Right half of a 35 mm wide fuse-holder pole, 690 V, IP20. Sizes: d ahead of rail seat, z above bottom, x right of pole middle.
- Left half meets it at x 0 (x -3 below z 19.5); never reopened.
- Hat rail 35 wide, lips 1 thick, centred at z 70.35.
- Cover opening 46 high, from z 47; shoulders within d 44.
- Carrier pivot pin 5.0, tapering to 4.9, at d 38.5, z 44; 100 N.
- Fuse clip bases centred at d 12.1, z 80.6 and d 32.6, z 27.3.
- Live M6 screw heads, 10 across, front at d 37.3: x 0, z 104 and x -3, z 8. Driver from the front.
- Wires enter top and bottom at the screws' x, 10.2 wide, d 3.6 to 15.5.
- Rail latch 8 x 2.3, x 6.7 to 14.7, d -3.5 to -1.2, slides down 2.5; its 3.6 x 10 spring stands at z 34.
- Joining clips need 8 x 3 slots at d/z 29/95, 29/20.8 and, upright, 3.7/55.5.
- 100,000 a year.

The shell must locate many live parts and keep fingers off them. I mould it in PBT-GF30 V0: flame retardant, and steady in size when the air is damp. Walls are mostly 1.6 and the side 2.4, with 0.5 degree draft. From d 10 to 37 an air channel 0.8 deep runs up the outside and leaves the side 1.6.

The seam passes through both screw axes, so screw holes and wire entries need no slides. Only the latch's slot does, from below.

The rail recess is 35.3 high, with a fixed hook over the upper lip. The pivot's bearing tapers with the draft, from 5.27 at its inner end to 5.14. Forked ribs inside support the clip bases.

An inner wall at d 37.5 with a 7 mm hole traps each 10 mm screw head 4.9 under the outer rim. A finger tip of 4 mm radius sinks only 2.1 into that hole.

Since the halves are never reopened, four rivets close them. Each runs through a spigot 10 long that fits a socket in the left half, which gives about 12 of creepage to the rivet.

The model, in build123d:

```python
"""Right shell."""

from functools import cache
from math import asin, cos, degrees, radians, sin, tan
from build123d import *

HALF, HEIGHT, FRONT, BACK = 17.5, 112, 43, -5.5
WALL, SIDE_WALL, RIB, DRAFT = 1.6, 2.4, 1.5, 0.5
INSIDE, IN_BACK_WALL, SLOPE = HALF - SIDE_WALL, BACK + 1.1, tan(radians(DRAFT))
PIVOT, PIVOT_D = (38.5, 44), 5.2
GUSSET = [(0.5, 0), (3.5, 0), (3.5, 4.5), (11.3, 4.5), (11.3, 5.4), (9.6, 7.6), (3, 7.6), (0.5, 3.5)]  # from the pivot
NOSE_LOW, NOSE_HIGH = 47.5, 92.5  # DIN 43880 nose, 45 high
ROOF_R, SILL_END, MOUTH, VISOR, VISOR_ROOT, VISOR_END = 50, 50, 13.7, 14.1, 56, (62.2, 87)
CHEEK = [(51.2, NOSE_LOW), (52.6, 47.9), (53.7, 48.8), (57, 53.6), (59.7, 58.8), (57.8, 71), (53.2, 81)]
GUIDE_R, GUIDE_ARC = 47.6, (85, 118)
BACK_TOP = 96  # the back slopes from here, so that the unit tilts onto a rail that lies on a plate
RAIL_LOW, RAIL_HIGH, RAIL_SLOT, HOOK = 52.7, 88, 1.2, 85.3  # foot for the IEC 60715 hat rail 35 x 7.5
LEG_X, LEG_HIGH, SEAM_STEP, LAP = 6.5, 17.5, 19.5, 1
NOTCH = [(-8, -3), (46, -3), (46, LEG_HIGH), (9.5, LEG_HIGH), (-8, 23.7)]
CHIMNEY, CHIMNEY_DEPTH, SCOOP_DEPTH, LEG_SCOOP_DEPTH = (10, 37), 0.8, 1.8, 0.3
SCOOP = [(9.9, -1), (37.1, -1), (35.2, 5), (31.7, 8), (15.3, 8), (11.8, 5)]
VENT_W, END_VENTS, NOSE_VENTS = 1.7, [24.8 + 3.4 * k for k in range(4)], [49, 52.4]
SIDE_VENT_W, SIDE_VENT_FOOT, SIDE_VENTS = 2.2, 44.5, [(27.6, 13), (23.6, 18), (19.6, 23)]  # d and length
FRONT_RIB_Z, FRONT_RIB_PITCH, FRONT_RIB_END, SEAL_POCKET = 31.7, 4.5, -12.2, (58.5, 56.3)
SEAL_HOLE, SEAL_D = (57, 56.8), 1.5  # in line with the groove of the shut apron
RIVETS, LEG_RIVET = [(38.7, 95), (5.7, 93.5), (38.7, 23)], (-2, 4.7)
RIVET_HOLE = 2.9
RIVET_HEAD = 4
RIVET_SEAT = -15.8
BOSS_R = 3.5
SLEEVE_R = 2.45
SLEEVE_L = 10
LONG_GRIP, SHORT_GRIP = 30.2, 20.2  # for stock lengths of 32 and 22
JOINERS = [((29, 95), 0), ((29, 20.8), 0), ((3.7, 55.5), 90)]
JOINER_SLOT = (8, 3)
JOINER_FLANGE = 10
LOWER_X = -3
TERMINALS = {"upper": (0, 104, 1), "lower": (LOWER_X, 8, -1)}
ENTRY_W, ENTRY_BACK, ENTRY_FRONT, FUNNEL, COLLAR = 10.2, 3.6, 15.5, 1.3, 1.5
COLLAR_PLAN = [(0, 0.2), (7.9, 0.1), (7.9, -18.8), (2.5, -20.6), (0, -20.7)]
ACCESS_D, ACCESS_RING, RING_DEPTH, GROOVE_PITCH = 7, 10, 0.6, 3.2
SCREW_L = 16
HEAD_H = 3.6
CAGE_T = 2
CAGE_X = 7
CAGE_ROOM, CAGE_GUIDES, PARTITION_END = CAGE_X + CAGE_T / 2 + 0.2, (9, 15, 21), 23
PAD_T = 1
SHUT, SWING = 10, 58  # lean of the fuse when shut; swing to open
BOX_HALF = 10
TOOTH_R, TOOTH_AT, LEAF_SWEEP = 36.6, 180 - SHUT - SWING / 2, 38.2
TOOTH = [(0, 0), (2.6, 1.2), (2.6, 2.3), (RIB / 2, 2.3), (RIB / 2, 11.8)]  # flanks of 25 degrees
CLIP_T = 2
CLIP_W = 8.5
LUG_TOP = 7
LUG_W = 2
JAW_PEG_X = 11.8
CLIP_BASES = {"upper": (-32.4, 31.5, 0), "lower": (-2.9, -17.5, 180)}  # from the pivot, on the shut carrier: v ahead and square to the fuse, u up along it, then turn; each faces its cap's way in
GUARD = (4, 26, -11.5, -10)  # rib above the lower jaws, in their sizes
TAIL_FRONT = 16.7
WIRE_D = 2
WIRE_LEG = 18.4
WIRE_GROOVE = 0.4
LATCH_X = 6.7
LATCH_W = 8
LATCH_BACK = -3.5
LATCH_PLAY = 0.15
COIL_L = 10
COIL_AT = -2.15
COIL_SEAT = 34
COIL_BAY = 5.4
SIDE = Plane((0, 0, 0), x_dir=(0, -1, 0), z_dir=(-1, 0, 0))
ACROSS, AHEAD, UP = Vector(1, 0, 0), Vector(0, -1, 0), Vector(0, 0, 1)
CUT = Mode.SUBTRACT
KEEP = Mode.INTERSECT


def polar(radius, angle, centre=PIVOT):
    return centre[0] + radius * cos(radians(angle)), centre[1] + radius * sin(radians(angle))


def pair(start, end, middle=0):
    return [(middle + start, middle + end), (middle - start, middle - end)]


def mirrored(points):
    return points + [(-x, y) for x, y in reversed(points) if x]


def field(x0, x1, y0, y1, mode=Mode.ADD):
    """A rectangle by its edges."""
    with Locations(((x0 + x1) / 2, (y0 + y1) / 2)):
        Rectangle(abs(x1 - x0), abs(y1 - y0), mode=mode)


def shape(points, mode=Mode.ADD):
    """A polygon through the points, whichever way round they run."""
    area = sum(a[0] * b[1] - a[1] * b[0] for a, b in zip(points, points[1:] + points[:1]))
    Polygon(*(points if area > 0 else points[::-1]), align=None, mode=mode)


def drafted(spans, mode=Mode.ADD, along=ACROSS):
    """Extrudes the last sketch over each span (start, end), narrowing by the mould's draft."""
    faces, solids = extrude(amount=1, dir=along, mode=Mode.PRIVATE).faces().group_by(Axis((0, 0, 0), along))[0], []
    for start, end in spans:
        for face in faces:
            prism = Solid.extrude(face.translate(along * start), along * (end - start))
            walls = [f for f in prism.faces() if abs(f.normal_at().dot(along)) < 0.5]
            solids.append(prism.draft(walls, Plane(along * start, z_dir=along * (end - start)), DRAFT))
    add(Part() + solids, mode=mode)


CLIP_SEATS = {which: (polar(u, 90 - SHUT, polar(v, -SHUT)), turn - SHUT) for which, (v, u, turn) in CLIP_BASES.items()}
HEAD_STOP = TAIL_FRONT + PAD_T + SCREW_L + HEAD_H + 0.2  # the live head lies 5 under the rim of its hole (IP20)
TOP_SCOOP = [(d, HEIGHT - z) for d, z in SCOOP]


def pole_outline():
    roof = [polar(ROOF_R, a) for a in (66.2, 70, degrees(asin((NOSE_HIGH - PIVOT[1]) / ROOF_R)))]
    with BuildSketch() as outline:
        with BuildLine():
            Polyline(roof[2], (FRONT, NOSE_HIGH), (FRONT, HEIGHT), (-2.7, HEIGHT), (BACK, BACK_TOP),
                     (BACK, HOOK), (-2.6, HOOK), (-RAIL_SLOT, HOOK + 1), (-RAIL_SLOT, RAIL_HIGH), (0, RAIL_HIGH),
                     (0, RAIL_LOW), (BACK + 0.6, RAIL_LOW), (BACK, RAIL_LOW - 0.7),
                     (BACK, 2.5), (-2.2, 0), (FRONT, 0), (FRONT, NOSE_LOW), CHEEK[0])
            for k in (0, 2, 4):
                ThreePointArc(*CHEEK[k:k + 3])
            Line(CHEEK[-1], roof[0])
            ThreePointArc(*roof)
        make_face()
    return outline.sketch


def vents(places, x_side, x_end):
    """Slots with round ends that run out to a side of the pole, seen from above."""
    half = VENT_W / 2 + abs(x_side - x_end) * SLOPE
    with BuildSketch() as slots:
        for d in places:
            shape([(x_side, -d - half), (x_end, -d - VENT_W / 2), (x_end, -d + VENT_W / 2), (x_side, -d + half)])
        fillet([v for v in slots.vertices() if abs(v.X - x_end) < 0.01], VENT_W / 2 - 0.1)
    return slots.sketch


def grooves(x, z):
    """Three grooves from the ring round a screw to the pole's right side."""
    with BuildPart() as three:
        with BuildSketch(SIDE), Locations((FRONT, z)), GridLocations(0, GROOVE_PITCH, 1, 3):
            shape([(-0.8, -0.9), (0.5, -1.4), (0.5, 1.4), (-0.8, 0.9)])
        drafted([(HALF, x + 2)])
        with Locations(Plane((x, -FRONT, z), x_dir=UP, z_dir=AHEAD)):
            Cone(ACCESS_RING / 2 + 1.4, ACCESS_RING / 2 + 0.5, 2, mode=CUT)
    return three.part


@cache
def pole_body():
    """The outer form of one pole."""
    with BuildPart() as body:
        with BuildSketch(SIDE) as side:
            add(pole_outline())
            fillet([v for v in side.vertices() if abs(v.X - FRONT) < 0.01], 0.5)
        drafted(pair(0, HALF))
        with BuildSketch(SIDE):  # visor over the mouth
            with Locations(PIVOT):
                Circle(ROOF_R)
                Circle(ROOF_R - WALL - 0.1, mode=CUT)
            field(VISOR_ROOT, *VISOR_END, NOSE_HIGH, KEEP)
        drafted(pair(0, VISOR))
        with BuildSketch(SIDE):  # corner notch, the way to the latch
            shape(NOTCH)
        drafted([(HALF, LEG_X)], CUT)
        with BuildSketch(SIDE):  # chimney between neighbours
            field(*CHIMNEY, -1, HEIGHT + 1)
            with Locations(RIVETS[0], RIVETS[2], PIVOT):
                Circle(BOSS_R + 0.8, mode=CUT)
            with Locations(Location(*JOINERS[2])):  # seat for the rear joining clip's flange
                RectangleRounded(JOINER_FLANGE + 0.6, JOINER_SLOT[1] + 1, 0.5)
        drafted(pair(HALF, HALF - CHIMNEY_DEPTH), CUT)
        with BuildSketch(SIDE):  # scoops at its ends; the leg's is shallow, to leave a wall beside the cage
            shape(SCOOP)
        drafted([(-HALF, SCOOP_DEPTH - HALF), (LEG_X, LEG_X - LEG_SCOOP_DEPTH)], CUT)
        with BuildSketch(SIDE):
            shape(TOP_SCOOP)
        drafted(pair(HALF, HALF - SCOOP_DEPTH), CUT)
        for places, right, grip in ((RIVETS, HALF, LONG_GRIP), ([LEG_RIVET], LEG_X, SHORT_GRIP)):
            with BuildSketch(SIDE), Locations(*places):  # rivet seats
                Circle(RIVET_HEAD / 2 + 0.2)
            drafted([(-HALF, RIVET_SEAT), (right, RIVET_SEAT + grip)], CUT)
        with BuildSketch(SIDE), Locations(SEAL_POCKET):  # blind pockets in the cheeks
            SlotOverall(6, 2, rotation=-15)
        drafted(pair(HALF, HALF - 1.1), CUT)
        for places, z, left, right in ((END_VENTS, -2, -7, 1.2), (END_VENTS, HEIGHT - 3, -7, 7), (NOSE_VENTS, NOSE_HIGH - 4, -5, 5)):
            with BuildSketch(Plane.XY.offset(z)):  # vents in bottom, top and nose
                add([vents(places, -HALF - 1, left), vents(places, HALF + 1, right)])
            extrude(amount=5, mode=CUT)
        with BuildSketch(SIDE), Locations((FRONT - 2.6, FRONT_RIB_Z)), GridLocations(0, FRONT_RIB_PITCH, 1, 4):  # low ribs under the nose
            Circle(3)
        drafted([(-LAP, FRONT_RIB_END)])
        for x, z, way in TERMINALS.values():
            with BuildSketch(Plane((x, 0, HEIGHT * (way > 0) - 0.3 * way))):  # collar round the wire entry
                shape(mirrored(COLLAR_PLAN))
            extrude(amount=way * (COLLAR + 0.3), taper=18)
            add(grooves(x, z), mode=CUT)
    return body.part


def pole_room():
    with BuildPart() as room:
        with BuildSketch(SIDE):
            add(pole_outline())
            offset(amount=-WALL)
            field(BACK, 0, RAIL_LOW, RAIL_HIGH + WALL, CUT)  # the hook stays solid
        drafted(pair(0, INSIDE))
        with BuildSketch(SIDE):  # the leg's side wall guides the lower cage
            shape(NOTCH)
            offset(amount=WALL)
        drafted([(HALF, LOWER_X + CAGE_ROOM)], CUT)
        with BuildSketch(SIDE):  # the side walls step in behind the scoops
            shape(SCOOP)
            shape(TOP_SCOOP)
            offset(amount=WALL, kind=Kind.INTERSECTION)
        drafted(pair(HALF, HALF - SCOOP_DEPTH - WALL), CUT)
    return room.part


def pole_mouth():
    """The opening for the carrier."""
    with BuildPart() as mouth:
        with BuildSketch(SIDE):
            with Locations(PIVOT):
                Circle(ROOF_R - WALL)
            field(SILL_END, 64, NOSE_LOW - 1, NOSE_HIGH - 2, KEEP)
        drafted(pair(0, MOUTH))
    return mouth.part


def pole_ribs():
    """What stands on the side walls inside a pole"""
    seats, edge = [Location(*seat) for seat in CLIP_SEATS.values()], CLIP_W / 2 + 0.1
    with BuildPart() as ribs:
        with BuildSketch(SIDE):
            with Locations(PIVOT):  # guide that keeps the fuse down on its foot
                Circle(GUIDE_R + RIB)
                Circle(GUIDE_R - 0.3, mode=CUT)
            shape([PIVOT, *[polar(60, angle) for angle in GUIDE_ARC]], KEEP)
            with Locations(*seats):  # forks under the clips, for the backup springs
                field(-5.6, -CLIP_T, -2.7, 2.7)
                field(-CLIP_T - WIRE_D - 0.15, 0, -WIRE_D / 2 - 0.15, WIRE_D / 2 + 0.15, CUT)
            with Locations(Location(polar(TOOTH_R, TOOTH_AT), TOOTH_AT - 90)):  # detent tooth
                shape(mirrored(TOOTH))
        drafted(pair(INSIDE, 0))
        with BuildSketch(SIDE), Locations(seats[0]):  # the upper fork's stem stops short of the seam, for creepage to the rail
            field(-11.2, -4.8, -RIB / 2, RIB / 2)
        drafted(pair(INSIDE, 4))
        with BuildSketch(SIDE):  # rivet bosses, each merged with a wall
            with Locations(*[Location(*boss) for boss in zip(RIVETS, (0, 90, 0))]):
                Circle(BOSS_R)
                field(0, BOSS_R + 0.2, -3.2, 3.2)
        drafted(pair(INSIDE, 0))
        with BuildSketch(SIDE), Locations(RIVETS[2]):  # and with the roof of the corner notch
            field(-2, BOSS_R, -4.2, -2)
        drafted([(INSIDE, LEG_X)])
        with BuildSketch(SIDE), Locations(LEG_RIVET):
            Circle(BOSS_R)
            shape([(-3, 3.2), (0, 3.2), (3.2, 0), (3.2, -3.7), (-1.2, -3.7), (-3, -2)])
        drafted([(LOWER_X + CAGE_ROOM, LOWER_X), (-INSIDE, LOWER_X)])
        for x, z, way in TERMINALS.values():
            with BuildSketch(SIDE):
                with Locations((0, z)):  # wire stop with a slot for the tail, and the cage's back stop
                    field(IN_BACK_WALL, TAIL_FRONT - CLIP_T - 0.1, -6.2 * way, -7.8 * way)
                    field(TAIL_FRONT + 0.1, PARTITION_END, -7.7 * way, -9.2 * way)
                    field(IN_BACK_WALL, ENTRY_BACK - CAGE_T, -1.2 * way, -2.7 * way)
                    field(HEAD_STOP, HEAD_STOP + RIB, -6 * way, 6.8 * way)  # inner wall that keeps the screw back from the front
            drafted([(-INSIDE, x), (INSIDE if way > 0 else x + CAGE_ROOM, x)])
            with BuildSketch(SIDE), Locations(*[(d, z) for d in CAGE_GUIDES]):  # cage guides
                field(-RIB / 2, RIB / 2, -7.95 * way, 6.8 * way)
            drafted(pair(INSIDE, CAGE_ROOM) if way > 0 else [(-INSIDE, x - CAGE_ROOM)])
        with BuildSketch(SIDE):
            with Locations(*seats):  # pegs on both edges of each jaw; the first stands before its lug
                field(LUG_TOP + 0.1, LUG_TOP + 3, -edge, -edge - LUG_W)
                field(12, 15, edge, edge + LUG_W)
            with Locations(seats[1]):  # finger guard
                field(*GUARD)
        drafted(pair(INSIDE, JAW_PEG_X))
        with BuildSketch(SIDE), Locations(PIVOT):  # bearings, with gussets that carry the sill beside the heel
            Circle(PIVOT_D / 2 + RIB)
            shape(GUSSET)
        drafted(pair(INSIDE, BOX_HALF + 0.2))
    return ribs.part


@cache
def pole_housing():
    """Both shells as one, before the seam parts them."""
    with BuildPart() as housing:
        add(pole_body())
        add(pole_room(), mode=CUT)
        add(pole_mouth(), mode=CUT)
        add(pole_ribs() & pole_body())
        for radius, zone in ((GUIDE_R, (14, SILL_END, 84, NOSE_HIGH)), (LEAF_SWEEP, (0, 3, RAIL_LOW - 3, RAIL_LOW + 3))):
            with BuildSketch(SIDE):  # one smooth track for the fuse's end under nose and guide, and room for the detent leaf
                with Locations(PIVOT):
                    Circle(radius)
                field(*zone, KEEP)
            drafted(pair(0, BOX_HALF), CUT)
        with BuildSketch(SIDE), Locations(*[Location(*seat) for seat in CLIP_SEATS.values()]):  # room for the backup springs
            field(-1.5, WIRE_LEG - 2, -1.4, 1.4)
        drafted(pair(INSIDE - 1, INSIDE + WIRE_GROOVE), CUT)
        for x, z, way in TERMINALS.values():
            with BuildSketch(SIDE):  # wire entry
                field(ENTRY_BACK, ENTRY_FRONT, z + 6 * way, z + 10 * way)
            drafted(pair(0, ENTRY_W / 2, x), CUT)
            with BuildSketch(Plane((x, -(ENTRY_BACK + ENTRY_FRONT) / 2, HEIGHT * (way > 0) + COLLAR * way))):  # its funnel
                Rectangle(ENTRY_W + 2 * FUNNEL, ENTRY_FRONT - ENTRY_BACK + 2 * FUNNEL)
            extrude(amount=-way * 2, taper=40, mode=CUT)
            with Locations(Plane((x, -FRONT, z), x_dir=UP, z_dir=AHEAD)):  # access to the screw, smaller than its head
                Hole(ACCESS_D / 2, FRONT - HEAD_STOP + 0.5)
                Cone(ACCESS_RING / 2 - 0.3, ACCESS_RING / 2 + 0.3, 2 * RING_DEPTH, mode=CUT)
        with BuildSketch(SIDE):  # holes for trunnions and rivets
            with Locations(PIVOT):
                Circle((PIVOT_D + 0.25) / 2)
            with Locations(*RIVETS, LEG_RIVET):
                Circle(RIVET_HOLE / 2)
        drafted(pair(0, HALF), CUT)
        with BuildSketch(SIDE):  # side vents, slots for the joining clips and hole for a sealing wire
            for d, length in SIDE_VENTS:
                with Locations((d, SIDE_VENT_FOOT + length / 2)):
                    SlotOverall(length, SIDE_VENT_W, rotation=90)
            with Locations(*[Location(*joiner) for joiner in JOINERS]):
                RectangleRounded(*JOINER_SLOT, 0.5)
            with Locations(SEAL_HOLE):
                Circle(SEAL_D / 2)
        extrude(amount=HALF, both=True, mode=CUT)
    return housing.part


def left_of_seam(play=0):
    """All that lies left of the seam. A lip of the right shell laps the left one, except at screws, collars, rail seat and visor."""
    with BuildPart() as left:
        for (x, z, way), zone in zip(TERMINALS.values(), ((SEAM_STEP, 140), (-30, SEAM_STEP))):
            with BuildSketch(SIDE.offset(-x)):
                field(-30, 90, *zone)
            extrude(amount=50)
            with BuildSketch(SIDE.offset(-x)):
                field(-30, 90, *zone)
                add(offset(pole_outline(), -WALL / 2 - play, mode=Mode.PRIVATE), mode=CUT)
                field(FRONT - 3, FRONT + 1, z + (6 - play) * way, z - 6 + play if way > 0 else SEAM_STEP, CUT)
                field(BACK - 1, 21 - play, z + play * way, z + 12 * way, CUT)
                field(BACK - 1, 2, RAIL_LOW - 3 + play, RAIL_HIGH + 3 - play, CUT)
                field(VISOR_ROOT + play, 70, 80, NOSE_HIGH, CUT)
            extrude(amount=LAP, mode=CUT)
    return left.part


def latch_slot():
    """Where the latch leaves the right shell."""
    with BuildPart() as slot:
        with BuildSketch(SIDE.offset(-LEG_X)):
            field(LATCH_BACK - LATCH_PLAY, LATCH_PLAY - RAIL_SLOT, -30, 25)
        extrude(amount=-LATCH_W - 0.4)
    return slot.part


def rivet_sleeves(play=0):
    """Spigots of the right shell in sockets of the left: they pilot the shells and give each rivet 12 of creepage"""
    with BuildPart() as sleeves:
        for places, seam in ((RIVETS, 0), ([LEG_RIVET], LOWER_X)):
            with BuildSketch(SIDE), Locations(*places):
                Circle(SLEEVE_R + play)
                if not play:
                    Circle(RIVET_HOLE / 2, mode=CUT)
            drafted([(seam, seam - SLEEVE_L - 2 * play)])
        if not play:
            chamfer([sleeve.faces().sort_by(Axis.X)[0].outer_wire().edge() for sleeve in sleeves.solids()], 0.3)
    return sleeves.part


with BuildPart() as shell:
    add(pole_housing())
    add(left_of_seam(), mode=CUT)
    add(rivet_sleeves())
    with BuildSketch(SIDE):  # latch guide, with a bay and ledge for the spring
        field(IN_BACK_WALL, 1.3, COIL_SEAT - WALL, COIL_SEAT + COIL_L + 1)
        field(LATCH_BACK - LATCH_PLAY, LATCH_PLAY - RAIL_SLOT, 0, HEIGHT, CUT)
    drafted([(INSIDE, LEG_X)])
    with BuildSketch(SIDE):
        field(COIL_AT - 2.05, COIL_AT + 2.05, COIL_SEAT - 0.1, COIL_SEAT + COIL_L + 2)
    drafted([(0, LATCH_X + COIL_BAY + 0.2)], CUT)
    with BuildSketch(SIDE):  # slit for the latch's nose
        field(LATCH_BACK - 0.25, 0.25 - RAIL_SLOT, RAIL_LOW - 3, RAIL_LOW + 1)
    drafted([(0, LATCH_X + LATCH_W + 0.2)], CUT)
    add(latch_slot(), mode=CUT)

result = shell.part
```
